This is the front long member of a robot gripper's frame. Two sliding jaws run along it. Datum: mid-length and mid-height; x runs along the member.

- Cross members butt on the inner face at x = -620 (40 mm square, centred 20 mm above mid-height), and at x = -160 and 150 (40 wide, 80 high). Their ends have M8 threads 20 mm above mid-height, and the two tall ones also 20 mm below.
- Ball guides, 15 mm wide with M4 screws, lie on the outer face 20 mm below mid-height, from x = -750 to -530 and from 290 to 750.
- Folded sheet lies flat on the outer face from x = -600 to 264, and steps up over the left guide.
- A jaw puts 169 N downwards at x = 610. Sag there: 0.5 mm at most.
- Other fittings will be moved along it on site.
- 12 a year.

Fittings that move on site call for slots, so I use stock slotted profile in 6063-T6, sawn to 1,500 mm so that both guides are backed to their ends.

The jaw load acts 460 mm beyond the last cross member. That member twists too easily to clamp the rail, so the 310 mm back to the next one bends as well. A 40 mm square profile has about 9 cm⁴ and sags 169 × 460² × (460 + 310) / (3 × 69,000 × 93,600) = 1.4 mm, which is too much. The 40 × 80 section stood upright has about 70 cm⁴ and sags 0.19 mm. Its two slots a side also fall on the lines 20 mm above and below mid-height, where the guides and the cross members' threads are.

Five M8 clearance holes go through from the outer face. Each is counterbored 14 mm wide and 12.5 mm deep, just past the slot's floor, so the head gets a flat seat. An 8 mm head then lies 4.5 mm under the face, and the folded sheet lies flat over it.

The part in CadQuery (millimetres):

```python
"""Front rail."""

import cadquery as cq

BOTH = (-1, 1)
CLEARANCE, COUNTERBORE = 9, 14
GRID, PROFILE_R, CORE_D = 40, 4, 6.8
SLOT_W, SLOT_LIP, SLOT_DEPTH = 8, 4.5, 12.25
SLOT_SIDE = [(SLOT_W / 2, 0), (SLOT_W / 2, SLOT_LIP), (6.5, SLOT_LIP), (6.5, 2), (10, 2), (10, 8), (5.75, SLOT_DEPTH)]
PROFILE_WALL, CORNER_VOID = 2, 6.2
WEB_VOID = [(18, 8), (9.5, 8), (7.5, 10.5)]  # a quarter of the middle hollow
HEAD_SEAT = 12.5
RAIL_LENGTH = 1500
RAIL_H = 2 * GRID
END_CROSS_X, LEFT_CROSS_X, RIGHT_CROSS_X = -620, -160, 150


def bar(section):
    """Extrudes a section over the whole length of the rail."""
    return section.extrude(RAIL_LENGTH / 2, both=True)


def profile(height):
    """Slotted profile 40 wide and `height` high."""
    cores = [-GRID / 2, GRID / 2]
    slot_points = [(t, -d) for t, d in SLOT_SIDE] + [(-t, -d) for t, d in reversed(SLOT_SIDE)]
    slot = bar(cq.Workplane("YZ").polyline(slot_points).close())
    mouths = [(0, s * height / 2, 90 - 90 * s) for s in BOTH] + [(s * GRID / 2, c, -90 * s) for s in BOTH for c in cores]
    inset = 2 * PROFILE_WALL + CORNER_VOID
    half = WEB_VOID + [(-x, y) for x, y in reversed(WEB_VOID)]

    body = cq.Workplane("XY").box(RAIL_LENGTH, GRID, height).edges("|X").fillet(PROFILE_R)
    for y, z, angle in mouths:
        body = body.cut(slot.rotate((0, 0, 0), (1, 0, 0), angle).translate((0, y, z)))
    body = body.cut(bar(cq.Workplane("YZ").pushPoints([(0, c) for c in cores]).circle(CORE_D / 2)))
    corner_voids = bar(
        cq.Workplane("YZ").rarray(GRID - inset, height - inset, 2, 2).rect(CORNER_VOID, CORNER_VOID)
    ).edges("|X").fillet(PROFILE_R - PROFILE_WALL)
    web_void = bar(cq.Workplane("YZ").polyline(half + [(-x, -y) for x, y in half]).close())
    return body.cut(corner_voids).cut(web_void)


CROSS_SCREWS = [(END_CROSS_X, GRID / 2)] + [(x, s * GRID / 2) for x in (LEFT_CROSS_X, RIGHT_CROSS_X) for s in BOTH]

rail = (
    profile(RAIL_H)
    .copyWorkplane(cq.Workplane("XZ", origin=(0, -GRID / 2, 0)))
    .pushPoints(CROSS_SCREWS)
    .cboreHole(CLEARANCE, COUNTERBORE, HEAD_SEAT)
)

result = rail
```
